Can you do the fingertip for the little finger of the robot hand? It covers the knots of the two lines that move the finger, and it has to come off by hand when a line is renewed. Just one.

It sits on the flat end of the last segment, an oval 12.5 mm wide and 12.2 mm from palm side to back. From the middle of that face, the lines come up through 2 mm holes, one 2.4 mm to the palm side and one 3.6 mm to the back. They are 0.8 mm braid, tied round the bar between the holes; allow 3.5 mm of height for the knots. Two 2 mm pins stand 3 mm out of the face, 3.8 mm to the left and right.

Visitors touch it, so it should look and feel like a fingertip, no more than 18 mm long. It presses on things with 1.5 N, 7 mm above the face. It may sit in a car at 60 °C.

The knots decide the inside. A slot 3 mm wide, 9.2 mm long and 4 mm deep, running from palm side to back, covers both holes. At its ends 1.2 mm of wall remains at the joint face. The pin holes are 2.2 mm wide and 3.1 mm deep, leaving 1.2 mm between each and the slot, or 0.9 mm at their lead-ins.

The outside is a smooth dome 15 mm high that starts flush with the segment's oval. A 0.3 mm bevel round the foot keeps the first printed layer from standing out at the seam.

The load makes only 1.5 × 7 = 10.5 N mm at the joint, and the pins take the side force. A dab of hot-melt keeps the cap on, and it still pulls off by hand; whether it holds at 60 °C is to be tested.

PETG stays stiff at 60 °C, where PLA begins to soften. The cap prints on its flat face; the slot's roof is a bridge of only 3 mm, so it needs no support.

CAD program (build123d, mm):

```python
"""Little tip cap. The origin is the finger's knuckle pivot, 69.5 mm below the joint face; z runs toward the tip, and the palm side is toward -y."""

from collections import namedtuple
from build123d import *

GLUE = 0.1  # bond line round dowels
LEAD_IN = 0.3  # chamfer at the mouths of bores
FAR = 30  # reach of a cut that runs out of the piece
LOW = (Align.CENTER, Align.CENTER, Align.MIN)
HIGH = (Align.CENTER, Align.CENTER, Align.MAX)
LINE_SHIFT = 0.6  # the hole on the back lies so far outside the radius of the hinge's drum, the one on the palm side so far inside
DOWEL_D, DOWEL_L = 2, 6  # two in each glued seam
SEAM_BEVEL = 0.3  # on each glue face, which lies on the printer's bed
DOWEL_SPREAD = 0.3  # of the width, each side
KNOT_POCKET_W, KNOT_POCKET_DEPTH = 3, 4
CAP_FORM = [(0, 1), (0.3, 0.96), (0.55, 0.89), (0.75, 0.77), (0.9, 0.54), (1, 0)]  # height, radius, as parts of the whole
NAIL_FORM = [(0.1, 1), (0.55, 0.81), (0.93, 0.48)]  # the flat on the back of the thumb's cap, likewise
Hinge = namedtuple("Hinge", "at cheek hub drum tongue screw side nut", defaults=[False])
Digit = namedtuple("Digit", "name x z lean skin hinges seams tip groove bend")
LITTLE = Digit("Little", -43.7, 82.6, -14,
               [(-7, 14.8, 14.2), (0, 15.2, 14.6), (9, 15.6, 15.2), (19, 15.5, 15.2), (34, 14.4, 14), (45, 13.5, 13.2), (57, 13.2, 12.8), (69.5, 12.5, 12.2)],
               [Hinge(0, 5.8, 4.8, 3.8, 7.2, 16, -1), Hinge(34, 6, 4.1, 3.3, 7.2, 16, 1), Hinge(57, 5.4, 3.8, 3, 6.2, 14, -1)],
               [19, 45, 69.5], 84.5, 2.8, 90)
THUMB = Digit("Thumb", 70.4, 47.2, 52.5,
              [(-8, 22.4, 17.2), (0, 23, 17.8), (7, 23.4, 20), (14, 23.8, 21.4), (22, 21.8, 20.6), (30, 20.8, 19.8), (38, 20.8, 19.6), (46, 20.8, 19.6), (54, 20.4, 19.4)],
              [Hinge(0, 6.5, 5.1, 3.4, 10.6, 25, -1, True), Hinge(38, 8, 6.7, 2.8, 10.6, 20, -1)],
              [14, 54], 74, 5, 75)


def spot(frame, x, y, z):
    """A point given in a frame."""
    return (frame * Pos(x, y, z)).position


def aim(frame, x, y, z):
    """A direction given in a frame."""
    return (spot(frame, x, y, z) - frame.position).normalized()


def girth(digit, z):
    """Width and depth of a digit at z."""
    a, b = next((a, b) for a, b in zip(digit.skin, digit.skin[1:]) if z <= b[0])
    t = (z - a[0]) / (b[0] - a[0])
    return a[1] + t * (b[1] - a[1]), a[2] + t * (b[2] - a[2])


def hole_depth(hinge, side):
    """How far before (-1) or behind (1) a pivot the middle of a line's hole lies."""
    return hinge.drum + side * LINE_SHIFT


def side_plane(frame, at=0, way=1):
    """Square to a pivot: x toward the back, y along the digit toward the piece that is being cut."""
    return Plane(origin=spot(frame, 0, 0, at), x_dir=(0, 1, 0), z_dir=aim(frame, way, 0, 0))


def dowel_spots(digit, seam):
    return [(side * round(DOWEL_SPREAD * girth(digit, seam)[0], 1), 0, seam) for side in (-1, 1)]


def dowel_holes(digit, seam):
    with BuildPart() as holes:
        with Locations(*dowel_spots(digit, seam)):
            Cylinder(DOWEL_D / 2 + GLUE, DOWEL_L + 2 * GLUE)
            Cone(DOWEL_D / 2 + GLUE + LEAD_IN, DOWEL_D / 2, LEAD_IN + GLUE, align=LOW)
            Cone(DOWEL_D / 2, DOWEL_D / 2 + GLUE + LEAD_IN, LEAD_IN + GLUE, align=HIGH)
    return holes.part


digit = LITTLE

seam = digit.seams[-1]
width, depth = girth(digit, seam)
with BuildPart() as cap:
    with BuildSketch(Plane.XZ):
        with BuildLine():
            foot = seam + SEAM_BEVEL
            dome = Spline(*[(r * width / 2, foot + h * (digit.tip - foot)) for h, r in CAP_FORM], tangents=[(-0.04, 1), (-1, 0)])
            Polyline(dome @ 1, (0, seam), (width / 2 - SEAM_BEVEL, seam), dome @ 0)
        make_face()
    revolve(axis=Axis.Z)
    scale(by=(1, depth / width, 1), about=(0, 0, 0))
    if digit is THUMB:
        nail = [(r * depth / 2, foot + h * (digit.tip - foot)) for h, r in NAIL_FORM]
        with BuildSketch(side_plane(Pos())):
            with BuildLine():
                ThreePointArc(*nail)
                Polyline(nail[-1], (FAR, nail[-1][1]), (FAR, nail[0][1]), nail[0])
            make_face()
        extrude(amount=FAR, both=True, mode=Mode.SUBTRACT)
    with BuildSketch(Plane.XY.offset(seam)):
        SlotCenterToCenter(2 * hole_depth(digit.hinges[-1], 1) - 1, KNOT_POCKET_W, rotation=90)
    extrude(amount=KNOT_POCKET_DEPTH, mode=Mode.SUBTRACT)
    add(dowel_holes(digit, seam), mode=Mode.SUBTRACT)

result = cap.part
```
